A 50 kg saw motor hangs shaft-down outside the end of a welded frame. It stands off on threaded studs, so that nuts can move it to tension the belts. This part holds the studs. Heights are from the frame's underside.

- Frame: two horizontal 80 mm box members, at 0 to 80 mm and 250 to 330 mm, with outer faces flush. Posts stand 160 mm from the motor's centreline on one side and 360 mm on the other.
- Motor feet: M10 studs, 190 mm apart across, at 45 and 185 mm up.
- The feet stand 63 mm from the members' faces. The motor's axis is 112 mm further out.
- Belts pull the shaft towards the frame with about 1.2 kN, at -68 mm.
- 40 a year.

The lower studs land right in front of a box member, where no nut can be reached from behind. So the studs screw into the plate itself. It is 12 mm S235, which gives an M10 thread more than its own diameter, and each lower stud can seat against the member.

The upper studs fall in the gap between the members, so the plate has to bridge it. At 310 mm high it covers the lower member fully and the upper one by 60 mm, and is welded to both. The motor's weight pulls the upper pair with 500 × 175 / 140 = 625 N, and the belts add 1200 × 113 / 140 = 970 N. Over the 170 mm gap this bends the plate with about 11 MPa.

A width of 260 mm leaves 35 mm outside the studs and 30 mm to the nearer post. The outline and the four holes are laser cut, and the holes are then threaded M10. The program draws them at the thread's full 10 mm; the laser has to cut them at 8.5 mm, or no metal is left for the thread.

The part in OpenSCAD (millimetres):

```openscad
// Motor plate.

$fn = 96;

SIDES = [-1, 1];
SAW_Z = [1530, 2980];
WHEEL_T = 40;
WHEEL_Z = 1380;
HUB_FLANGE_T = 25;
PULLEY_Z = WHEEL_Z + WHEEL_T + HUB_FLANGE_T;
SAW_MOTOR_FEET = 190;
SAW_MOTOR_HOLES = [70, 210];
SAW_MOTOR_SHAFT = 60;
MOTOR_PLATE = [260, 310, 12];
eps = 0.01;

// A flat piece on Z = 0, from a list of corners; holes of diameter d at places.
module plate(outline, thickness, d, places) {
    difference() {
        linear_extrude(thickness)
            polygon(outline);
        for (p = places)
            translate([p[0], p[1], -eps])
                cylinder(d = d, h = thickness + 2 * eps);
    }
}

function corners(x0, x1, y0, y1) = [[x0, y0], [x1, y0], [x1, y1], [x0, y1]];

SAW_MOTOR_Z = PULLEY_Z + SAW_MOTOR_SHAFT;
MOTOR_STUDS = [for (s = SIDES, z = SAW_MOTOR_HOLES) [s * SAW_MOTOR_FEET / 2, SAW_MOTOR_Z + z - SAW_Z[0]]];

wide = MOTOR_PLATE[0];
high = MOTOR_PLATE[1];
thick = MOTOR_PLATE[2];

plate(corners(-wide / 2, wide / 2, 0, high), thick, 10, MOTOR_STUDS);
```
